Design the front half of a small camera head that the user tilts with a finger, on the nose of a toy drone.

Datum: the tilt axis at mid-width, x across, z along the line of sight; mm.

The head turns between two cheeks whose inner faces are at x ±14.2. Their bearing eyes are 6.2 in diameter, with free room beyond them to x ±19. The line of sight tilts from level to 45° down. A wall behind the head stands 10.2 from the axis; in front, above and below, nothing comes nearer than 15.5.

The rear half joins at z 0, and a 1.4 mm screw comes through it at x -6. The camera module is 8 x 8 x 5, with its lens at x 5.4; a lens ring 4.8 across stands 0.3 proud of the module's front. It is glued in from behind, and its view must stay clear.

Turning takes 13 N mm, and the head can be knocked in a crash. 200,000 a year, one per drone.

Since the head turns close to a wall behind it, its body is a barrel about the tilt axis: radius 9.3 mm, 0.9 mm clear of the wall, and 27.6 mm wide, 0.4 mm clear of each cheek. Half-round trunnions of 3 mm radius run out to x ±18.5; the rear half completes them.

Everything faces along the line of sight, so the ABS moulding needs no slides. A flat front, 24.2 x 15.2 mm, reaches 12.8 mm from the axis at its rim. Its corners swing at 14.9 mm, inside the 15.5 mm that is free. The rim stands 0.3 mm proud of the face within it and meets a wall before the lens does.

The lens sits behind a recess with sloping sides, 1.6 mm deep from the rim. That leaves a wall of only 1.1 mm at the 5 mm lens hole, so the hole's edge doesn't crop the view. Inside, two ribs 8.2 mm apart place the module for gluing, and a 3.2 mm boss takes the screw. The side walls are 1.1 mm, and the face beside the recess is 2.4 mm thick.

The part in build123d (millimetres):

```python
"""Camera front."""

import functools
import math
from build123d import *

COVER_WALL = 1.1
DRAFT = 1.0
RIB_DRAFT = 0.6
PLAY = 0.1
PILOT_D = 1.1
PILOT_DEPTH = 3.8
BOSS_D = 3.2
BARREL_R, BARREL_HALF = 9.3, 13.8
FACE_Y, FACE, FACE_CORNER, RIM = -12.8, (24.2, 15.2), 2.8, (0.8, 0.3)
RECESS_X, RECESS, RECESS_DEPTH = 3.2, (14.4, 12.2), 1.6
LENS_X, LENS_HOLE, CAMERA_SIZE = 5.4, 5, (8, 8, 5)
LENS_SEAT = -FACE_Y - RECESS_DEPTH - COVER_WALL
TRUNNION_D = 6
TRUNNION_END = 18.5
HEAD_SCREW_X = -6


def tan(degrees):
    return math.tan(math.radians(degrees))


def inset_outline(points, amounts):
    """Moves the sides of an outline inward, by one amount at each corner."""
    turn = math.copysign(1, sum(a[0] * b[1] - a[1] * b[0] for a, b in zip(points, points[1:] + points[:1])))
    moved = []
    for before, corner, after, amount in zip(points[-1:] + points, points, points[1:] + points[:1], amounts):
        a, b = ((Vector(*q) - Vector(*p)).normalized() for p, q in ((before, corner), (corner, after)))
        way = Vector(-a.Y - b.Y, a.X + b.X) * (turn * amount / (1 + a.dot(b)))
        moved.append((corner[0] + way.X, corner[1] + way.Y))
    return moved


def between(lower, z0, upper, z1):
    """The ruled solid between two level outlines."""
    return Solid.make_loft([Wire.make_polygon([(x, y, z) for x, y in outline]) for outline, z in ((lower, z0), (upper, z1))], ruled=True)


def drafted(points, z0, z1, draft=RIB_DRAFT):
    """A prism that has this outline at z0 and narrows toward z1; a negative draft widens it."""
    return between(points, z0, inset_outline(points, [abs(z1 - z0) * tan(draft)] * len(points)), z1)


def rib(x0, x1, y0, y1, z0, z1, draft=RIB_DRAFT):
    return drafted([(x0, y0), (x1, y0), (x1, y1), (x0, y1)], z0, z1, draft)


def boss(at, d, z0, z1, draft=RIB_DRAFT):
    """A round boss or core pin that is d across at z0 and narrows toward z1; a negative draft widens it."""
    plane, length = Plane((*at, z0), z_dir=(0, 0, z1 - z0)), abs(z1 - z0)
    return Solid.make_cone(d / 2, d / 2 - length * tan(draft), length, plane) if draft else Solid.make_cylinder(d / 2, length, plane)


def pilot(at, face, way):
    return boss(at, PILOT_D, face, face + way * PILOT_DEPTH, 0)


def drum(half, r, edge, inset):
    """The upper half of a chamfered drum about X, with drafted ends."""
    half, r, cut = half - inset, r - inset, 1 - 0.25 * inset
    with BuildPart() as solid:
        with BuildSketch():
            Polygon((-half, 0), (half, 0), (half, r - edge[1] * cut), (half - edge[0] * cut, r), (edge[0] * cut - half, r), (-half, r - edge[1] * cut), align=None)
        revolve(axis=Axis.X, revolution_arc=180)
        add(rib(0.01 - half, half - 0.01, -2 * r, 2 * r, 0, 2 * r, DRAFT), mode=Mode.INTERSECT)
    return solid.part


@functools.cache
def head_skin(front, inset=0.0):
    with BuildPart() as skin:
        add(drum(BARREL_HALF, BARREL_R, (0.8, 0.8), inset))
        if front:
            reach = -FACE_Y - (inset and RECESS_DEPTH + inset)
            with BuildSketch(Plane.XY.offset(reach)):
                RectangleRounded(FACE[0] - 2 * inset, FACE[1] - 2 * inset, FACE_CORNER - inset)
            with BuildSketch(Plane.XY.offset(2)):
                RectangleRounded(FACE[0] + 1.2 - 2 * inset, FACE[1] + 1.2 - 2 * inset, FACE_CORNER + 0.6 - inset)
            loft()
    return skin.part


def half_trunnions():
    with BuildPart() as pins:
        with BuildSketch():
            for side in (-1, 1):
                with Locations((side * (TRUNNION_END + BARREL_HALF - 0.6) / 2, 0)):
                    Rectangle(TRUNNION_END - BARREL_HALF + 0.6, TRUNNION_D / 2, align=(Align.CENTER, Align.MIN))
        revolve(axis=Axis.X, revolution_arc=180)
    return pins.part


with BuildPart() as room:
    add(head_skin(True, COVER_WALL))
    add(boss((HEAD_SCREW_X, 0), BOSS_D, 0, LENS_SEAT + 0.5, -RIB_DRAFT), mode=Mode.SUBTRACT)
    for side in (-1, 1):  # ribs that locate the camera module
        add(rib(LENS_X - 4, BARREL_HALF, side * (CAMERA_SIZE[1] / 2 + PLAY), side * (CAMERA_SIZE[1] / 2 + PLAY + COVER_WALL), LENS_SEAT + 0.5, LENS_SEAT - 2, 0), mode=Mode.SUBTRACT)
with BuildPart() as head:
    add([head_skin(True), half_trunnions()])
    add([room.part, pilot((HEAD_SCREW_X, 0), 0, 1)], mode=Mode.SUBTRACT)
    with BuildSketch(Plane.XY.offset(-FACE_Y)):
        RectangleRounded(FACE[0] - 2 * RIM[0], FACE[1] - 2 * RIM[0], FACE_CORNER - RIM[0])
    extrude(amount=-RIM[1], mode=Mode.SUBTRACT)
    with BuildSketch(Plane.XY.offset(-FACE_Y)), Locations((RECESS_X, 0)):
        RectangleRounded(*RECESS, 1)
    extrude(amount=-RECESS_DEPTH, taper=20, mode=Mode.SUBTRACT)
    add(boss((LENS_X, 0), LENS_HOLE, LENS_SEAT, -FACE_Y, 0), mode=Mode.SUBTRACT)

result = head.part
```
